Four power leads leave the side of a motor through a rubber bush, and something must press that bush down and guide the leads out. That is your piece; 30,000 a year.

Datum is the middle of a flat milled seat on the aluminium body, 22.5 x 7.8 with R3.8 corners, sunk about 0.4 into the body's side. Two blind M2 threads, 3 deep, lie 8.1 to either side along its length. The bush is centred there: round-ended, 12 x 5.4, standing 3.6 above the seat when free. It must be squeezed enough to stop splashing water and to grip the leads against a pull. The leads are 2.0 in diameter, in a row at 2.6 pitch, carry 120 V, and are bent sideways soon after they leave. The motor's envelope ends 21 above the seat. The body can get hot.

The piece is a block with a pocket, moulded in PBT-GF30 V0, which insulates, stands the heat and does not feed a flame.

It measures 22.3 x 7.6 mm, 0.1 mm a side inside the milled seat, so the seat locates it and takes side pulls. The pocket is 12.3 x 5.7 mm and only 3.0 mm deep. Screwed down, the block squeezes the bush by 0.6 mm; the rubber overfills the pocket and closes on the leads.

Above the pocket one slot, 10.1 x 3.0 mm, passes all four leads. It flares to 10.5 x 5 mm at the top, which gives the leads room to lean sideways. The leads bend over the mouth's edge, and a sharp edge of glass-filled plastic can chafe through the insulation of a 120 V lead. So that edge is rounded to R0.5 all round. Of the 0.8 mm between mouth and counterbores, the rounding leaves 0.3 mm flat at the top.

The block is 13 mm high. Counterbores 3.4 mm deep leave 9.6 mm under the heads, so M2 x 12 screws enter the threads by 2.4 mm and cannot touch bottom. The thinnest wall, between pocket and screw hole, is about 0.8 mm. The outside tapers by 0.75 degree for release.

CAD program (CadQuery, mm):

```python
"""Power lead holder."""

import cadquery as cq

POWER_OUTLET = dict(at=52.5, seat=29, holder=(22.3, 7.6, 13), corner=3.7, screws=16.2, sunk=3.4, mouth=(10.5, 5), bush=(12, 5.4), lead=2, leads=4, pitch=2.6, neck=3.8)
BUSH_H, BUSH_SQUEEZE, BUSH_PLAY = 3.6, 0.6, 0.15  # the bush overfills its pocket, and so grips the leads
HOLDER_HOLE, HOLDER_HEAD_D = 2.4, 4.1
LEAD_PLAY = 0.5
MOUTH_R = 0.5  # the leads bend over the mouth's edge, which must not chafe them


def lead_way(outlet):
    """Length and width of the opening that an outlet's leads pass."""
    width = outlet["lead"] + 2 * LEAD_PLAY if outlet["leads"] > 1 else outlet["lead"] + LEAD_PLAY
    return width + (outlet["leads"] - 1) * outlet["pitch"] - 1.4 * LEAD_PLAY * (outlet["leads"] > 1), width


def screw_places(outlet):
    return [(-outlet["screws"] / 2, 0), (outlet["screws"] / 2, 0)]


outlet = POWER_OUTLET

length, width, height = outlet["holder"]
pocket, opening = BUSH_H - BUSH_SQUEEZE, lead_way(outlet)

outline = cq.Sketch().rect(length, width).vertices().fillet(outlet["corner"]).reset()
bush_pocket = cq.Workplane("XY").slot2D(*(v + 2 * BUSH_PLAY for v in outlet["bush"])).extrude(pocket)
funnel = (
    cq.Workplane("XY", origin=(0, 0, pocket))
    .slot2D(*opening)
    .workplane(offset=height - pocket)
    .slot2D(*outlet["mouth"])
    .loft(ruled=True)
)
screw_hole = cq.Solid.makeCone(HOLDER_HOLE / 2 - 0.05, HOLDER_HOLE / 2 + 0.08, height)
screw_holes = cq.Workplane("XY").pushPoints(screw_places(outlet)).eachpoint(lambda loc: screw_hole.moved(loc))
screw_heads = (
    cq.Workplane("XY", origin=(0, 0, height))
    .pushPoints(screw_places(outlet))
    .circle(HOLDER_HEAD_D / 2)
    .extrude(-outlet["sunk"])
)

holder = (
    cq.Workplane("XY")
    .placeSketch(outline)
    .extrude(height, taper=0.75)
    .cut(bush_pocket)
    .cut(funnel)
    .edges(cq.selectors.BoxSelector((-6, -3, height - 0.1), (6, 3, height + 0.1), boundingbox=True))
    .fillet(MOUTH_R)
    .cut(screw_holes)
    .cut(screw_heads)
)

result = holder
```
